- A scale's large sliding weight rests on its bar at two places: a tooth at the left end, and this piece at the right.
- The bar is 4 mm thick, of chromed steel. Its top edge, the datum, has V notches 2 mm wide and 1 mm deep, 10.5 mm apart.
- The piece must slide over the notches without clicking into them. Only the tooth may do that.
- It is held on the weight's end face by two M3 screws, 5 mm either side of the bar's middle and 7.5 mm above the datum.
- Between that face and the weight's outer shell there is 9.2 mm along the bar. The screw heads take 2.4 mm of it.
- Load: about 6 N. The weight tips by up to 1.2 degrees on this piece when the tooth is lifted.
- Runs dry; 2,000 a year.

The sole has to be longer than a notch is wide. I make the piece 6 mm long, with a 4 mm flat that bridges the 2 mm notch with 1 mm to spare at each side. The last millimetre at each end is ground to a 10-degree ramp, steeper than the 1.2 degrees of tipping, so no corner digs into a notch edge.

Brass C360 slides dry on chrome and is the softer of the two, so this small piece wears instead of the notched bar.

It is a 19 mm length sawn from 12 x 6 mm flat bar, with two 3.4 mm holes for the screws. With the screw heads it takes 8.4 mm of the 9.2 mm inside the shell.

CAD program (OpenSCAD, mm):

```openscad
// Poise shoe: y points up from the middle of the 20 mm high bar, so the datum is at y = 10; z runs along the bar from the weight's end face.

$fn = 96;

LOWER_H = 20;
TOOTH_W = 19;
TOOTH_SCREWS = [[-5, 17.5], [5, 17.5]];
// the shoe under the large poise's right end bridges the notches
SOLE_L = 6;
SOLE_H = 12;
SOLE_RAMP = 1;
SOLE_ANGLE = 10;
TOOTH_HOLE = 3.4;
SOLE_Y = LOWER_H / 2;
SOLE_RISE = SOLE_RAMP * tan(SOLE_ANGLE);
eps = 0.01;

module shoe() {
    rotate([90, 0, 90])
        linear_extrude(height = TOOTH_W, center = true)
            polygon([
                [SOLE_Y + SOLE_RISE, 0], [SOLE_Y + SOLE_H, 0], [SOLE_Y + SOLE_H, SOLE_L], [SOLE_Y + SOLE_RISE, SOLE_L],
                [SOLE_Y, SOLE_L - SOLE_RAMP], [SOLE_Y, SOLE_RAMP],
            ]);
}

module holes() {
    for (p = TOOTH_SCREWS)
        translate([p[0], p[1], -eps])
            cylinder(d = TOOTH_HOLE, h = SOLE_L + 2 * eps);
}

difference() {
    shoe();
    holes();
}
```
